Two motors and a circuit board of a pool robot must stay dry under 0.5 bar from outside, in a box, 60,000 a year. In mm from the middle (x), front axle (y) and floor (z), it stands on chassis seats at (-85, 72), (66, 78) and (66, 36), z 56, and is closed at z 132 by a lid that follows its rim and carries a 60 mm pump motor at (0, 60) hanging to z 30. A 36 mm gearmotor lies along x at y 19.9, z 99.8; its 43.8 mm plate seats at x -121 and its flange at x -129, with two screws 28.5 from the axis, at y 44, z 84.7 and y -4.3, z 114.9. The 54 x 80 board has holes at ±22.5, ±35.5 about (67, 52), z 83; a 44 x 24.8 x 8 silica gel pouch is wedged on the box's floor about (-70, 70); a 78 mm brush turns at y -19.9, z 36.2; and suction pulls a wall at y 100, top z 125.6, rearward.

Glass-filled PP is stiff, takes chlorinated water and can be moulded in one piece, with a slide for the drive's port.

The box is 221 x 109 mm with its floor at z 72. Only the pump motor needs more depth, so a round sump goes down to z 26, with six ribs that cradle the motor's tail. The front slopes back above the brush.

Walls are 3 mm. The largest flat field of the floor is about 87 mm square: 0.31 × 0.05 × (87 / 3)² = 13 MPa at 0.5 bar, as a clamped plate.

The rim has a groove 3.9 mm wide and 2.3 mm deep for a 3 mm O-ring, squeezed by 23 %. Nine screw bosses stand outside it. The holes for legs and board are blind, so no screw opens a path for water.

A lip at the rear hooks behind the wall at y 100 and holds it against the suction.

The model, in CadQuery:

```python
"""Motor box."""

import math
import cadquery as cq

DRAFT = 0.6  # degrees, on hidden walls, ribs and bosses
SCREW_PILOT = 3.3
SCREW_BOSS = 8.6
SMALL_PILOT = 2.3
SMALL_BOSS = 6.2
AXLE_Z = 68
MODULE = 2.5
RING_TEETH = 42
PINION_TEETH = 12
GEAR_CENTRES = MODULE * (RING_TEETH - PINION_TEETH) / 2
GEAR_ANGLE = math.radians(58)  # slope of the line from the front axle up to the gearmotor's axis
DRIVE_Y, DRIVE_Z = GEAR_CENTRES * math.cos(GEAR_ANGLE), AXLE_Z + GEAR_CENTRES * math.sin(GEAR_ANGLE)
BULKHEAD_Y = 100.1
BOX_PLAN = (-121, 100, -10, 99, 12)  # x from, to; y from, to; corner radius
BOX_FLOOR = 72
BOX_RIM = 132
BOX_WALL = 3
BOX_FLANGE, BOX_FLANGE_DEEP, BOX_LIP_Z = 3.8, 6, 121
GROOVE_INSET, GROOVE_WIDE, GROOVE_DEEP = 1.6, 3.9, 2.3  # face groove for a 3 mm cord: squeezed 23 %, filled to 79 %
BOX_SCREWS = [(-107, -16), (-14, -16), (78, -16), (106, 45), (85, 105), (30, 105), (-30, 105), (-95, 105), (-127, 68)]
BOX_LEGS, LEG_Z = [(-85, 72), (66, 78), (66, 36)], 56
GEARBOX_X = 121
PORT_R = 22
PORT_END = 129
PORT_SCREWS = [(28.5 * math.cos(a), 28.5 * math.sin(a)) for a in (GEAR_ANGLE - math.pi / 2, GEAR_ANGLE + math.pi / 2)]
GEARBOX_D = 36
PUMP_Y = 60
PUMP_D = 60
SUMP_Z = 26
BOARD_X = 67
BOARD_Y = 52
BOARD_Z = 83
BOARD_HOLES = [(x, y) for x in (-22.5, 22.5) for y in (-35.5, 35.5)]
POUCH_X, POUCH_Y = -70, 70

UP, DOWN = (0, 0, 1), (0, 0, -1)
OUTWARD, INWARD = (-1, 0, 0), (1, 0, 0)  # along the drive's axis, on the right side


def tan(degrees):
    return math.tan(math.radians(degrees))


def prism(x0, x1, y0, y1, radius, z, height, draft=DRAFT, inset=0.0):
    """A rectangle, moved inward by inset, drawn from z over height; a positive draft narrows it on the way."""

    def section(inset):
        sketch = cq.Sketch().rect(x1 - x0 - 2 * inset, y1 - y0 - 2 * inset)
        return sketch.vertices().fillet(radius - inset) if radius else sketch

    end = section(inset + abs(height) * tan(draft)).moved(cq.Location(cq.Vector(0, 0, height)))
    return (
        cq.Workplane("XY")
        .placeSketch(section(inset), end)
        .loft(ruled=True)
        .translate(((x0 + x1) / 2, (y0 + y1) / 2, z))
    )


def turned(profile, at, way):
    """The profile (radius, height) revolved about the line that leaves a point in the direction way."""
    solid = cq.Workplane("XZ").polyline(profile).close().revolve(360, (0, 0), (0, 1)).val()
    return cq.Workplane(obj=solid.moved(cq.Location(cq.Plane(at, (0, 1, 0), way))))


def peg(diameter, at, way, height):
    r = diameter / 2
    return turned([(0, 0), (r, 0), (r - height * tan(DRAFT), height), (0, height)], at, way)


def pilot(at, way, depth, diameter=SCREW_PILOT):
    """A hole with a lead-in whose mouth lies at the point; depth runs in the direction way."""
    r, taper = diameter / 2, tan(DRAFT)
    return turned(
        [(0, -1), (r + 0.55, -1), (r + 0.55, 0), (r + 5 * taper, 0.6), (r + (5.6 - depth) * taper, depth), (0, depth)],
        at,
        way,
    )


def port(x, y=0, z=0):
    """The point at x on the right side, y and z away from the drive's axis."""
    return (-x, DRIVE_Y + y, DRIVE_Z + z)


def box_body(inset):
    """The motor box, inset below its outer face: a tub with a sump for the pump motor, cut back over the brush."""
    # the sloping underside falls 3 in 4, so its normal is (0.6, 0.8) in y and z
    slope = (
        cq.Workplane("YZ", origin=(-150, 0, 0))
        .polyline([(-28, 100), (-28, 40), (52, 40)])
        .close()
        .extrude(300)
        .translate((0, 0.6 * inset, 0.8 * inset))
    )
    sump = peg(PUMP_D + 10 - 2 * inset, (0, PUMP_Y, BOX_FLOOR + 1 + inset), DOWN, BOX_FLOOR + 1 - SUMP_Z)
    return prism(*BOX_PLAN, BOX_RIM + inset, BOX_FLOOR - BOX_RIM, DRAFT, inset).cut(slope).union(sump)


floor, tail = BOX_FLOOR + BOX_WALL, PUMP_D / 2 + 0.2
long = PORT_END - GEARBOX_X

box = (
    box_body(0)
    .union(prism(*BOX_PLAN, BOX_RIM, -BOX_FLANGE_DEEP, DRAFT, -BOX_FLANGE))
    .union(peg(2 * PORT_R + 6.2, port(GEARBOX_X - 9), OUTWARD, long + 9))
)
for at in BOX_SCREWS:
    box = box.union(peg(SCREW_BOSS, (*at, BOX_RIM), DOWN, 12))
for at in BOX_LEGS:
    box = box.union(peg(SCREW_BOSS, (*at, BOX_FLOOR + 1), DOWN, BOX_FLOOR + 1 - LEG_Z))
for at in PORT_SCREWS:
    box = box.union(peg(SMALL_BOSS + 1.4, port(GEARBOX_X - 9, *at), OUTWARD, long + 9))

# lip behind the bulkhead
box = box.union(
    prism(
        BOX_PLAN[0] + 14, BOX_PLAN[1] - 14, BULKHEAD_Y + 1.2, BOX_PLAN[3] + BOX_FLANGE - 0.1, 0,
        BOX_RIM - BOX_FLANGE_DEEP + 0.5, BOX_LIP_Z - BOX_RIM + BOX_FLANGE_DEEP - 0.5, 2,
    )
)

# room, and the O-ring's groove
groove = prism(*BOX_PLAN, BOX_RIM, -GROOVE_DEEP, 1, GROOVE_INSET - GROOVE_WIDE).cut(
    prism(*BOX_PLAN, BOX_RIM, -GROOVE_DEEP, -1, GROOVE_INSET)
)
box = box.cut(box_body(BOX_WALL)).cut(groove)

# they cradle the pump motor's tail
rib = (
    cq.Workplane("XZ")
    .polyline([(tail, SUMP_Z + 2), (tail + 2.4, SUMP_Z + 2), (tail + 2.4, SUMP_Z + 30), (tail + 0.2, SUMP_Z + 20)])
    .close()
    .extrude(2, both=True)
    .intersect(prism(0, 40, -1.2, 1.2, 0, SUMP_Z, 31))
)
for k in range(6):
    box = box.union(rib.rotate((0, 0, 0), (0, 0, 1), 60 * k).translate((0, PUMP_Y, 0)))

for x, y in BOARD_HOLES:
    box = box.union(peg(SMALL_BOSS, (BOARD_X + x, BOARD_Y + y, floor - 1), UP, BOARD_Z - floor + 1))
for y in (-13, 13):
    box = box.union(prism(POUCH_X - 15, POUCH_X + 15, POUCH_Y + y - 0.9, POUCH_Y + y + 0.9, 0, floor - 1, 9))

box = box.cut(
    turned(
        [
            (0, -8), (GEARBOX_D / 2 + 0.6, -8), (GEARBOX_D / 2 + 0.7, 0), (PORT_R, 0),
            (PORT_R + 0.08, long - 0.8), (PORT_R + 0.7, long), (0, long),
        ],
        port(GEARBOX_X),
        OUTWARD,
    )
)
for at in BOX_SCREWS:
    box = box.cut(pilot((*at, BOX_RIM), DOWN, 13))
for at in BOX_LEGS:
    box = box.cut(pilot((*at, LEG_Z), UP, 15))
for at in PORT_SCREWS:
    box = box.cut(pilot(port(PORT_END, *at), INWARD, 7.5, SMALL_PILOT))
for x, y in BOARD_HOLES:
    box = box.cut(pilot((BOARD_X + x, BOARD_Y + y, BOARD_Z), DOWN, 8.8, SMALL_PILOT))

result = box
```
